A bench instrument's hand keypad hangs beside the end of a rail. This part carries it there, and the user must be able to take it off without tools.

Datum: the outer face of the rail's end cap, and the axis of a 10 mm bore, 15 mm deep, in that face.
- An M4 x 10 thumb screw comes up from below into the bore, 7.5 mm inside the face, and can reach 4 mm into it.
- The keypad has a flat bracket, 60 mm wide and 6 mm thick, with an M4 thread 73 mm out from the face. An M4 x 14 thumb screw holds it from behind.
- The keypad must look up by 12° and not turn under use.
- It weighs about 0.4 kg. A user may press with 20 N anywhere, up to 127 mm out from the face and 109 mm above the axis.
- Indoor use; painted to match the rail. 25 a year.

A round bar suits the bore, so I turn one from 20 mm stock, 108 mm long. The outer 53 mm, which carry the bracket, stay at 20 mm, and the rest comes down to 10 mm. The 14 mm that enter the cap are reduced to 9.9 mm and slide in by hand. They must be masked when the bar is painted, since a coat of 0.05 mm would fill the gap.

Bending is mild: 20 N x 127 mm = 2,540 N·mm on a modulus of 95 mm³ gives 27 MPa at the cap's face. Twisting is harder on it. 20 N x 109 mm must be held by the thumb screw's tip, about 3.5 mm from the axis, so the tip pushes with some 600 N. I therefore drill it a seat, 4.2 mm wide and 3 deep, and choose 7075-T6, which resists denting there.

The outer 53 mm are milled flat on both sides. The front flat, 4 mm from the axis, gives the bracket a face to lie on, and the rear one, 5 mm from the axis, does the same for the screw's head. The seat is drilled 102° round the bar from the front flat, not 90°, and the extra 12° set the keypad's tilt. A 4.5 mm cross hole takes the second thumb screw. With 9 mm of bar left, 5 mm of its thread reach into the bracket.

The thick end is there to hold the keypad still. On a plain 10 mm bar the flat would be only 6 mm wide, and the bracket would rock on its edge: against 20 N at the keypad's top the second thumb screw would have to pull with 20 N x 106 mm / 3 mm = 710 N, while fingers, at about 0.3 N·m, give an M4 screw some 375 N. The front flat is 18 mm wide, and 20 N x 100 mm / 9.2 mm = 220 N are enough.

The model, in CadQuery:

```python
"""Keypad bar. The origin is the middle of its inner end, 14 mm inside the cap's face; z runs outward along the bar, and the bracket's flat faces +y."""

import math
import cadquery as cq

CLEARANCE = {2: 2.4, 3: 3.4, 4: 4.5, 5: 5.5, 6: 6.6, 8: 9}

RAIL_X = -48
RAIL_L = 828
CAP_T = 15
RAIL_HALF = RAIL_L / 2 - CAP_T
KEYPAD_X = 439
KEYPAD_TILT = 12
BAR_D, BAR_FLAT, BAR_PLUG, BAR_X = 10, 4, 14, (400, 508)  # the bar's place is on the rail
BAR_END_D = 20  # thick behind the bracket, for a flat wide enough that it can't rock
BRACKET_HALF = 30
BAR_LOCK, BAR_LOCK_DEPTH = RAIL_HALF + CAP_T / 2 - BAR_X[0], 3

length, hole = BAR_X[1] - BAR_X[0], KEYPAD_X - RAIL_X - BAR_X[0]
step = hole - BRACKET_HALF - 2  # where the thick end begins

bar = (
    cq.Workplane("XZ")
    .polyline([
        (0, 0),
        (BAR_D / 2 - 0.55, 0),
        (BAR_D / 2 - 0.05, 0.5),
        (BAR_D / 2 - 0.05, BAR_PLUG - 1),
        (BAR_D / 2, BAR_PLUG),
        (BAR_D / 2, step),
        (BAR_END_D / 2, step),
        (BAR_END_D / 2, length - 0.5),
        (BAR_END_D / 2 - 0.5, length),
        (0, length),
    ])
    .close()
    .revolve(360, (0, 0), (0, 1))
)

# the flat that the bracket lies on
bar = bar.cut(
    cq.Workplane(origin=(0, BAR_FLAT, step))
    .box(2 * BAR_END_D, BAR_END_D - BAR_FLAT, length - step, centered=(True, False, False))
)
# and the one under the thumb screw's head
bar = bar.cut(
    cq.Workplane(origin=(0, -BAR_END_D, step))
    .box(2 * BAR_END_D, BAR_END_D - BAR_D / 2, length - step, centered=(True, False, False))
)
bar = bar.cut(
    cq.Workplane("XZ", origin=(0, BAR_D / 2, hole)).circle(CLEARANCE[4] / 2).extrude(BAR_D)
)

# the thumb screw's tip goes in here, and the bar can't turn
tilt = math.radians(KEYPAD_TILT)
out = cq.Vector(math.cos(tilt), -math.sin(tilt), 0)
lock = cq.Plane(origin=out * (BAR_D / 2) + cq.Vector(0, 0, BAR_LOCK), xDir=(0, 0, 1), normal=out)
bar = bar.cut(cq.Workplane(lock).circle(4.2 / 2).extrude(-BAR_LOCK_DEPTH))

result = bar
```
